Four tension springs snap a circuit breaker's toggle across by pulling on this pin at its knee, each with up to about 600 N; 2,000 are needed a year. From the middle of the pin, the springs' hooks, of 3.5 mm wire and 9 mm inside diameter, sit at ±19.5 and ±42.8 mm and must stay there. A 6 mm thick link with an 11 mm bore turns through about 76° on the middle, greased, and on each side of it a 4 mm thick link with a 10 mm bore must be held fast, its inner face 3.2 mm from the middle; side frames stand at ±56 mm.

The pin is a bearing in the middle and a beam carrying springs on both sides. Every feature is round, so I turn it from 42CrMo4, then harden it to resist wear and bending, and grind it.

**Middle.** A land of 10.94 mm diameter and 6.4 mm length gives the turning link 0.06 mm play in its bore and 0.4 mm sideways. Its shoulders set the place of the outer links.

**Link seats.** At 10.05 mm they are a press fit in the 10 mm bores. The pin is 9.8 mm further out, so the links slide on freely until they reach the seat.

**Grooves.** Four grooves, 8 mm in diameter and 4.5 mm wide, hold the hooks at their places. The inner ones are the weakest section: 600 × (2.25 + 25.55)/50.3 ≈ 330 MPa, which hardened 42CrMo4 carries with a wide margin for the notch.

**Ends.** The pin stops 2.5 mm beyond the outer grooves. It is 95.1 mm long and clears each frame by about 8 mm.

The part in build123d (millimetres):

```python
"""Knee pin."""

from build123d import *

THICK = 6
PLAY = 0.2
PIN = 10
FIT = 0.06
TIGHT = 0.05
PAIR_X = THICK / 2 + PLAY
KNEE_BORE = 11
HOOK_GROOVE = (8, 4.5)
SPRING_X = (19.5, 42.8)
CUT = Mode.SUBTRACT


def stepped(steps, bore=0, start=0):
    """A round piece from steps (diameter, length) along z."""
    with BuildPart() as part:
        for d, length in steps:
            with BuildSketch(Plane.XY.offset(start)):
                Circle(d / 2)
                if bore:
                    Circle(bore / 2, mode=CUT)
            extrude(amount=length)
            start += length
    return part.part


PIN_CHAMFER = 0.4
KNEE_PIN = [(KNEE_BORE - FIT, PAIR_X), (PIN + TIGHT, SPRING_X[0] - PAIR_X - HOOK_GROOVE[1] / 2), HOOK_GROOVE,
            (PIN - 0.2, SPRING_X[1] - SPRING_X[0] - HOOK_GROOVE[1]), HOOK_GROOVE, (PIN - 0.2, 2.5)]
half = KNEE_PIN

with BuildPart() as part:
    add(stepped(half))
    chamfer(part.edges().group_by(Axis.Z)[-1], PIN_CHAMFER)
    mirror(about=Plane.XY)

result = part.part
```
